A robot column turns by more than 360°. Its end stop is a loose block that a dog on the column pushes along a curved channel into a buffer. Design the block. Datum: slewing axis and channel floor.

- Channel: radii 239 to 307, closed by a lid from 73 to 79 above the floor.
- The lid's slot: radii 252 to 294.
- Dog: underside at 84, hanging from a lug whose face is at 111. At contact its flat flank is parallel to the block's radial middle line, 25 from it.
- Buffers: 60 high and 50 wide, centred on radius 270. Their end faces are radial and must touch 11.5° from the block's middle.
- Force: 78 kN in a crash, from either side.
- The block must slide freely and must not tip.
- Greased, some dust. 400 yearly.

The dog pushes high up and the buffer pushes back low down, so the block wants to tip as well as slide. It has three levels, milled from C45 flat bar.

The foot is 60 wide, with ends mitred at 11.5° to lie flat on the buffers. It is straight in a curved channel: its outer corners reach radius 306.1 of 307, so it could hardly be wider. It is 71.5 high, 1.5 under the lid.

Through the slot rises a part 30 wide. Its middle, 50 long, is the horn, 105 high and so 6 clear of the lug. At 78 kN its root has 78,000 / (30 × 50) = 52 MPa in shear.

On both sides of the horn, tails 83 high run on to the block's ends. They pass 1 mm under the dog. When the dog pushes, the rear tail lies beneath it and can't lift by more than this, so the block stays down. The rear end of the foot reaches a little farther back than the tail, and lifts by up to 1.05 before the tail bears on the dog. With only 0.9 under the lid, it would first have to bend this up by 0.15. With 1.5 it stays clear, and the dog takes the whole thrust.

The part in build123d (millimetres):

```python
"""Drag stop."""

import math
from typing import NamedTuple
from build123d import *

def xyz(vector, digits=4):
    return [round(v, digits) + 0.0 for v in vector]


DRAG_R, DRAG_ARC = 270, 23  # the block and each half of a buffer are mitred to so many degrees
DRAG_FOOT = (60, 71.5)  # width and height; if the block tips, its tail meets the dog before the foot meets the lid
DRAG_HORN = (30, 50)
SHOE_T = 20
DRAG_FLOOR_T = 4
DOG_UNDER = 293
DOG_SEAT = 320
LEAD_IN = 0.8
PITCH = {3: 0.5, 4: 0.7, 5: 0.8, 6: 1, 8: 1.25, 10: 1.5, 12: 1.75, 16: 2, 20: 2.5, 24: 3}
CASE_FLANGE = -45
A1_FACE = 230


class Cut(NamedTuple):
    """A machined feature that runs along axis from start to end, at places given in the two other coordinates.

    kind: drill, tap, ream; bore (a fit, with a lead-in); pocket; face (runs out over the edge); groove (inside a bore);
    ring (a groove in a face); flat (between two corners, left by a cutter of diameter d). inner: the diameter that is open already, or stays.
    frame: for features that lie at a slant. lead: the length and angle of a countersink, or of a lead-in that is more than a broken edge.
    """

    kind: str
    at: list
    d: float
    start: float
    end: float
    axis: str = "Z"
    inner: float = 0
    through: bool = False
    pitch: float = 0
    frame: Location = Location()
    lead: tuple = ()

    def points(self, level):
        k = "XYZ".index(self.axis)
        return [(self.frame * Pos(*p[:k], level, *p[k:])).position for p in self.at]

    @property
    def way(self):
        return (self.points(self.end)[0] - self.points(self.start)[0]).normalized()

    def solids(self):
        depth, r = abs(self.end - self.start), self.d / 2
        if self.kind == "flat":
            square = self._replace(frame=Location())
            a, b = square.points(self.start)[0], square.points(self.end)[1]
            block = box(*(sorted(pair) for pair in zip(a, b)))
            return [self.frame * block.fillet(r, block.edges().filter_by({"X": Axis.X, "Y": Axis.Y, "Z": Axis.Z}[self.axis]))]
        if self.kind == "bore" or self.lead:
            length, angle = self.lead or (LEAD_IN, 45)
            tool = turned([(0, 0), (r + length * math.tan(math.radians(angle)), 0), (r, length), (r, depth), (0, depth)])
        else:
            tool = tube(self.inner if self.kind == "ring" else 0, self.d, 0, depth)
        return [Plane(p, z_dir=self.way) * tool for p in self.points(self.start)]

    def threads(self, male=False):
        return [{"male": male, "d": self.d, "pitch": self.pitch or PITCH[self.d], "from": xyz(a), "to": xyz(b)} for a, b in zip(self.points(self.start), self.points(self.end))]


def remove(*solids):
    add(list(solids), mode=Mode.SUBTRACT)


def machine(*cuts):
    remove(*(solid for cut in cuts for solid in cut.solids()))


def box(x, y, z):
    return Solid.make_box(x[1] - x[0], y[1] - y[0], z[1] - z[0], Plane((x[0], y[0], z[0])))


def corners(points):
    """The circles (x, y, r) that round the corners (x, y, radius) of an anticlockwise polygon; r is negative in a hollow corner."""
    circles = []
    for before, here, after in zip(points[-1:] + points[:-1], points, points[1:] + points[:1]):
        p = Vector(here[:2])
        a, b = (p - Vector(before[:2])).normalized(), (Vector(after[:2]) - p).normalized()
        r = math.copysign(here[2] if len(here) > 2 else 0, a.cross(b).Z)
        centre = p + Vector(-a.Y - b.Y, a.X + b.X) * (r / (1 + a.dot(b)))
        circles.append((centre.X, centre.Y, r))
    return circles


def belt(circles, inset=0.0):
    """The outline that runs anticlockwise round the circles, on their common tangents."""
    circles = [(Vector(x, y), r - inset) for x, y, r in circles]
    normals, edges = [], []
    for (a, ra), (b, rb) in zip(circles, circles[1:] + circles[:1]):
        normals.append(math.atan2((b - a).Y, (b - a).X) - math.acos((ra - rb) / (b - a).length))
    for k, (centre, r) in enumerate(circles):
        after, r_after = circles[(k + 1) % len(circles)]
        swing = (normals[k] - normals[k - 1]) % math.copysign(math.tau, r)
        ways = [Vector(math.cos(t), math.sin(t)) for t in (normals[k - 1], normals[k - 1] + swing / 2, normals[k])]
        if r:
            edges.append(Edge.make_three_point_arc(*(centre + way * r for way in ways)))
        edges.append(Edge.make_line(centre + ways[2] * r, after + ways[2] * r_after))
    return Wire(edges)


def outline(points):
    return Face(belt(corners(points)))


def turned(profile):
    """A body of revolution about z, from corners (r, z) or (r, z, radius)."""
    return Solid.revolve(Plane.XZ * outline(profile), 360, Axis.Z)


def tube(bore, d, z0, z1):
    return turned([(bore / 2, z0), (d / 2, z0), (d / 2, z1), (bore / 2, z1)])


DRAG_FLOOR_Z = A1_FACE + CASE_FLANGE + SHOE_T + DRAG_FLOOR_T
DRAG_TAIL_H, DRAG_STOP_H = DOG_UNDER - 1 - DRAG_FLOOR_Z, DOG_SEAT - 6 - DRAG_FLOOR_Z
DRAG_STOP_CUTS = {name: cut for hand in (-1, 1) for name, cut in (
    (f"shoulder {hand:+}", Cut("flat", [(hand * DRAG_HORN[0] / 2, -75), (hand * (DRAG_HORN[0] / 2 + 21), 75)], 20, DRAG_STOP_H, DRAG_FOOT[1])),
    (f"tail {hand:+}", Cut("flat", [(-26, hand * DRAG_HORN[1] / 2), (26, hand * 64)], 20, DRAG_STOP_H, DRAG_TAIL_H)))}


def drag_segment(width):
    """The plan of a bar whose mitred ends point at the slewing axis, which lies DRAG_R away along -x."""
    return outline([(x, hand * (DRAG_R + x) * math.tan(math.radians(DRAG_ARC / 2))) for x, hand in ((-width / 2, -1), (width / 2, -1), (width / 2, 1), (-width / 2, 1))])


with BuildPart() as part:
    extrude(drag_segment(DRAG_FOOT[0]), DRAG_STOP_H, dir=(0, 0, 1))
    machine(*DRAG_STOP_CUTS.values())

result = part.part
```
